A servo rotor of 1.3 kg has to be balanced to G2.5 at 4,000 rpm, which allows 8 g mm in all. It needs a ring at each end of its magnet core from which metal can be drilled away; nothing may be drilled from the core itself.

The ring sits on a ground shaft of 20.03 mm, against the core's end face. It must stay tight when the rotor is about 110 K above room temperature. The core's magnets reach a diameter of 38.6 and end 0.25 mm from that face, and the ring must not short their field. The finished rotor is pushed through a 40 mm bore. Along the shaft 4 mm is free in front, up to a shoulder, and 5 mm behind. Two a motor make 2,400 a year.

So close to the magnets, steel would draw their flux across from pole to pole. The ring is therefore brass C360, which is non-magnetic, heavy and quick to turn from bar.

Weight is what makes the drilling count. The ring is 38 outside and 4 thick. The core lies right behind it, so the drill's tip must stop at a depth of 3.5. A 4 mm hole of that depth, with a 140° point, removes 38 mm³, or 0.32 g; at a radius of 14.5 that corrects 4.7 g mm, more than half the whole allowance. A few holes of that size or smaller will do. At 38 it also stays 1 clear of the 40 bore all round.

Brass grows more than the steel shaft, by about 20 × 9e-6 × 110 = 0.02 when hot. The bore is 19.97, which is 0.06 tight when cold, so the ring still grips. It goes on heated: 200 K opens it by about 0.08. Edges are broken by 0.3.

CAD program (CadQuery, mm):

```python
"""Balancing plate."""

import cadquery as cq

EDGE_BREAK = 0.3
CORE_BORE = 20
BALANCE_D, BALANCE_T = 38, 4  # a 4 hole, 3.5 deep at its tip, takes out 4.7 g mm; G2.5 allows 8 in all
BALANCE_FIT = 0.06  # brass grows more than the shaft, so the plates sit tighter than the core
CORE_FIT = 0.03
CORE_SEAT = CORE_BORE + CORE_FIT
BALANCE_BORE = CORE_SEAT - BALANCE_FIT

result = (
    cq.Workplane("XY")
    .circle(BALANCE_D / 2)
    .circle(BALANCE_BORE / 2)
    .extrude(BALANCE_T)
    .edges("%CIRCLE")
    .chamfer(EDGE_BREAK)
)
```
